This plate is the roof of an FPV quadcopter's body and the shelf for its battery. Coordinates are in mm from the aircraft's centre, x across, y toward the tail.

1. It rests on eight standoffs tapped M3, at (±16, ±38) and (±13, ±83.3), and is screwed down from above.
2. It carries 0.4 kg of battery and action camera through 10 g turns, held by two 20 mm straps that pass across beneath it.
3. A camera below the nose tilts up by as much as 45 degrees about a cross axis at y = -76.3; the plate must not block its lens.
4. Propellers of 69.9 mm radius turn about (±94.2, ±73.0). Keep 5 mm clear of them.
5. Mass counts: aim for less than 15 g.

We need 2,000 a year.

The load is 0.4 x 9.81 x 10 = 39 N. I take it at mid-span between the inner standoffs, 76 mm apart, which gives 746 N mm. In 2 mm carbon-epoxy, the weakest section has 17.8 mm of width left beside the windows and strap slots, so the stress is about 63 MPa. That is low for this laminate, and it pays for large windows.

What remains is a 6 mm spine, the outer rails, and 10 mm cross bars at the strap slots, where the straps pull. The slots are 23 x 3 mm, in two pairs 51 mm apart along the plate.

At the nose a hollow of 9 mm radius runs between two ears that hold the front screws. On the centre line its edge lies 2 mm behind the tilt axis, out of the lens's way. Beside the motors the plate is under 18 mm from the centre line, which leaves 6.4 mm. It is routed from nested sheet with a 2 mm cutter.

CAD program (CadQuery, mm):

```python
"""Top plate. Closes the body and carries the battery; its nose is hollowed for the camera."""

import math

import cadquery as cq

M3_CLEAR = 3.1
PLATE_T = 2
MID_STANDOFF = cq.Vector(16, 38)
END_STANDOFF = cq.Vector(13, 83.3)
SPINE = 3  # half its width
WINDOW_R = 2
SLOT_W = 3
EAR_R = 4
DECK_TAPER = 4
DECK_TIP = [(16.8, 86.5, EAR_R), (0, 92.5, 5)]
LONG_WINDOW = [(SPINE, 47, WINDOW_R), (13.7, 41.5, WINDOW_R), (11.5, 72.5, WINDOW_R), (SPINE, 68, WINDOW_R)]
TOP_SHOULDER = (21.7, 17.5, 30)
TOP_WAIST = (19.8, 0, 100)
STRAP_SLOT_L = 23  # for 20 mm battery straps
STRAP_SLOTS = [(16.2, 10), (13.7, 61)]
MID_RAIL, REAR_RAIL = 11.5, 9  # inner edges of the rails beside the strap slots
MID_BRIDGE, REAR_BRIDGE = (5, 15), (56, 66)  # the cross bars beside them
TOP_WINDOWS = [
    [(x, -y, r) for x, y, r in LONG_WINDOW],
    [(SPINE, -39.5, WINDOW_R), (14.2, -34, WINDOW_R), (15.5, -17, WINDOW_R), (SPINE, -23, WINDOW_R)],
    [(SPINE, -16, WINDOW_R), (14.5, -10.5, WINDOW_R), (14.2, -4.5, WINDOW_R), (MID_RAIL, -2, 4),
     (MID_RAIL, MID_BRIDGE[0], 3), (SPINE, MID_BRIDGE[0], 3)],
    [(SPINE, MID_BRIDGE[1], 3), (MID_RAIL, MID_BRIDGE[1], 3), (MID_RAIL, 23, 3), (15, 25, WINDOW_R),
     (14.3, 34, WINDOW_R), (SPINE, 29, WINDOW_R)],
    [(SPINE, 36, WINDOW_R), (13.7, 41, WINDOW_R), (13.5, 46, WINDOW_R), (REAR_RAIL, 47.5, 4),
     (REAR_RAIL, REAR_BRIDGE[0], WINDOW_R), (SPINE, REAR_BRIDGE[0], WINDOW_R)],
    [(SPINE, REAR_BRIDGE[1], WINDOW_R), (REAR_RAIL, REAR_BRIDGE[1], WINDOW_R), (REAR_RAIL, 73, 3), (11.5, 75, WINDOW_R),
     (11, 79.5, WINDOW_R), (9.4, 81, 3), (8.6, 82.7, WINDOW_R), (SPINE, 84.5, WINDOW_R)],
]


def four(point):
    """The point in each quarter: front left, front right, rear left, rear right."""
    return [(sx * point.x, sy * point.y) for sy in (-1, 1) for sx in (1, -1)]


def pair(x, y):
    return [(x, y), (-x, y)]


def polar(radius, angle):
    return cq.Vector(radius * math.cos(math.radians(angle)), radius * math.sin(math.radians(angle)))


def both_sides(corners):
    """A half outline, closed by its mirror image about the Y axis."""
    return corners + [(-x, y, r) for x, y, r in reversed(corners) if x]


def rounded(corners):
    """A polygon with a radius of its own at each corner."""
    points = [corner[:2] for corner in corners]
    shape = cq.Sketch().polygon(points + points[:1])
    for x, y, radius in corners:
        if radius:
            shape = shape.vertices(cq.selectors.NearestToPointSelector((x, y, 0))).fillet(radius).reset()
    return shape


def window_pairs(windows):
    return (
        cq.Workplane("XY")
        .placeSketch(*[rounded(corners) for corners in windows])
        .extrude(PLATE_T)
        .mirror("YZ", union=True)
    )


nose = cq.Vector(END_STANDOFF.x, -END_STANDOFF.y)
ear = nose + polar(EAR_R, -DECK_TAPER)
x, y, r = TOP_SHOULDER
corners = [(nose.x, nose.y, 0), (ear.x, ear.y, 0), (x, -y, r), TOP_WAIST, TOP_SHOULDER, *DECK_TIP]
outline = (
    rounded(both_sides(corners))
    .push(pair(nose.x, nose.y))
    .circle(EAR_R)
    .reset()
    .clean()
    .push([(0, nose.y)])
    .circle(nose.x - EAR_R, mode="s")
    .reset()
    .clean()
)

plate = (
    cq.Workplane("XY")
    .placeSketch(outline)
    .extrude(PLATE_T)
    .cut(window_pairs(TOP_WINDOWS))
    .pushPoints([place for slot in STRAP_SLOTS for place in pair(*slot)])
    .slot2D(STRAP_SLOT_L, SLOT_W, 90)
    .cutThruAll()
    .pushPoints(four(MID_STANDOFF) + four(END_STANDOFF))
    .circle(M3_CLEAR / 2)
    .cutThruAll()
)

result = plate
```
